This piece carries a dispensing head's vertical axis on the end of a horizontal ram. From the ram's centreline and top face, the ram has M6 threads 45 mm to each side, 7.5 and 40 mm down, and 4 mm pins at 35 mm, 40 mm down. On the front go two 12 mm wide rails, 170 mm long, 64 mm apart, centred 10 mm down, with M3 screws every 25 mm. The screw's upper bearing block has M5 screws at 30 mm, 87.5 mm up, and pins at 23 mm, 83 mm up; the lower has M5 at 16 mm, 98 mm down. Two sensors fix at 56 mm to the right, 62 mm up and 57 mm down, with leads passing behind. A cover 131 mm wide inside fastens to both edges, 36 mm up and 87 mm down. Peak thrust is 500 N, on a load centred up to 110 mm before the ram. Yearly need: 200.

Rails and bearing blocks need one flat, accurate face, and the plate rides on a fast ram, so it is milled from 6061-T6 and anodised.

It is 130.4 mm wide, which leaves 0.3 mm of play on each side in the cover, and 204 mm high, from below the lower block to the top of the upper one. At 10 mm thickness the edges have room for the cover's M4 threads.

The left strip stands 1.5 mm proud. The left rail is pushed against this shoulder, which sets the axis upright without a gauge. Reamed holes for the pins place the plate on the ram and the upper block on the plate. The lower block has no pins, so the ball screw can align it.

The M6 heads sink below the rail face. Peak thrust gives at most 500 x 110 = 55,000 N mm, or about 850 N in each upper screw over their 32.5 mm spacing. Two 12 mm holes take the sensor leads through to the back.

The part in CadQuery (millimetres):

```python
"""Z plate. x runs right from the ram's centreline, y back from the ram's front end, z up from the floor; the ram's top face is at z = 992."""

import cadquery as cq

SHEET = 1.5
PITCH = {3: 0.5, 4: 0.7, 5: 0.8, 6: 1, 8: 1.25, 10: 1.5, 16: 2}
CLEAR = {3: 3.4, 4: 4.5, 5: 5.5, 6: 6.6, 8: 9, 10: 11}
COUNTERBORE = {3: 6.5, 4: 7.5, 5: 9.5, 6: 11, 8: 14}
LEAD_IN = 0.5
DOWEL = 4
PRESS, SLIP = -0.02, 0.02  # a pin's reamed holes
DECK_Z = 792
SEAT = 2  # depth of the milled seats in the machine's base plate, from which the ram's height follows
SEAT_Z = DECK_Z - SEAT
RAIL_V = 45
CARRIAGE_W = 75
END_SCREWS = [(s * RAIL_V, w) for s in (-1, 1) for w in (7.5, 40)]
END_DOWELS = [(s * 35, 40) for s in (-1, 1)]
SENSOR_EYE = 16
COLUMN_H = 37
BEAM_Z = SEAT_Z + COLUMN_H
SADDLE_T = 15
SADDLE_Z = BEAM_Z + CARRIAGE_W
SADDLE_TOP = SADDLE_Z + SADDLE_T
RAM_TOP = SADDLE_TOP + CARRIAGE_W
Z_TRAVEL = 100
Z_OVERRUN, Z_TRIP = (1.5, 4.5), 0.5  # below and above, so that the slide meets its buffer before the nozzle meets the bed; both ends are approached slowly
Z_PLATE_T, Z_PLATE_Z = 10, (885, 1089)
Z_RAIL_X, Z_RAIL, Z_RAIL_PITCH, Z_RAIL_Z = 32, 170, 25, 982  # MGN12 rails, MGN12H blocks
Z_SHOULDER_X, Z_SHOULDER = -Z_RAIL_X - 6, 1.5  # the left rail lies against it
Z_FOOT_Z, Z_HEAD_Z, Z_BUFFER_T = (888, 900), (1070, 1089), 5
Z_FOOT_SCREW = 16
Z_HEAD_SCREW = 30
Z_HEAD_DOWELS = [(s * 23, Z_HEAD_Z[0] + 5) for s in (-1, 1)]
Z_SLIDE_H = 44
Z_LOWEST = Z_FOOT_Z[1] + Z_BUFFER_T + Z_SLIDE_H / 2 + Z_OVERRUN[0]
Z_SENSOR_X, Z_FLAG_W, Z_LEAD_WAYS = 56, 18, (1004, 1074)
Z_SENSORS = [Z_LOWEST + Z_TRAVEL / 2 + SENSOR_EYE + s * (Z_TRAVEL / 2 + Z_TRIP + Z_FLAG_W / 2) for s in (-1, 1)]
Z_END_SCREWS, Z_END_DOWELS = ([(v, RAM_TOP - w) for v, w in points] for points in (END_SCREWS, END_DOWELS))
COVER_X = 67
COVER_PLAY = 0.3  # on each side of the Z plate, for the cover's welds and coat
COVER_SCREWS = [(-Z_PLATE_T / 2, z) for z in (905, 1028)]


def grid(first, second):
    return [(a, b) for a in first for b in second]


def row(length, pitch, middle=0):
    """The screws of a guide rail."""
    count = int((length - 15) // pitch) + 1
    return [middle + (k - (count - 1) / 2) * pitch for k in range(count)]


def both(half, middle=0):
    return middle - half, middle + half


def z_support_screws():
    return grid(both(Z_FOOT_SCREW), [sum(Z_FOOT_Z) / 2]) + grid(both(Z_HEAD_SCREW), [sum(Z_HEAD_Z) / 2])


face, x = -Z_PLATE_T - Z_SHOULDER, COVER_X - SHEET - COVER_PLAY
height = Z_PLATE_Z[1] - Z_PLATE_Z[0]
shoulder_face = cq.Workplane("XZ", origin=(0, face, 0))
front = cq.Workplane("XZ", origin=(0, -Z_PLATE_T, 0))
back = cq.Workplane("ZX")

plate = (
    cq.Workplane(origin=(0, face, Z_PLATE_Z[0]))
    .box(2 * x, -face, height, centered=(True, False, False))
    .edges("|Y")
    .fillet(3)
    .cut(
        cq.Workplane(origin=(Z_SHOULDER_X, face, Z_PLATE_Z[0]))
        .box(x - Z_SHOULDER_X, Z_SHOULDER, height, centered=False)
    )
)
plate = (
    plate.copyWorkplane(shoulder_face)
    .pushPoints(Z_END_SCREWS)
    .cboreHole(CLEAR[6], COUNTERBORE[6], 6.5 + Z_SHOULDER)
    .copyWorkplane(back)
    .pushPoints([(z, v) for v, z in Z_END_DOWELS])
    .cskHole(DOWEL + SLIP, DOWEL + SLIP + 2 * LEAD_IN, 90)
    .copyWorkplane(front)
    .pushPoints(Z_HEAD_DOWELS)
    .cskHole(DOWEL + PRESS, DOWEL + PRESS + 2 * LEAD_IN, 90)
    .copyWorkplane(front)
    .pushPoints(grid(both(Z_RAIL_X), row(Z_RAIL, Z_RAIL_PITCH, Z_RAIL_Z)) + grid([Z_SENSOR_X], Z_SENSORS))
    .hole(3)
    .copyWorkplane(front)
    .pushPoints(z_support_screws())
    .hole(5)
    .copyWorkplane(front)
    .pushPoints(grid([Z_SENSOR_X], Z_LEAD_WAYS))
    .hole(12)
)

# Blind threads, drilled three pitches deeper.
for side in (-1, 1):
    for d, depth in ((4, 8), (4 - PITCH[4], 8 + 3 * PITCH[4])):
        plate = plate.cut(
            cq.Workplane("YZ", origin=(side * x, 0, 0))
            .pushPoints(COVER_SCREWS)
            .circle(d / 2)
            .extrude(-side * depth)
        )

result = plate
```
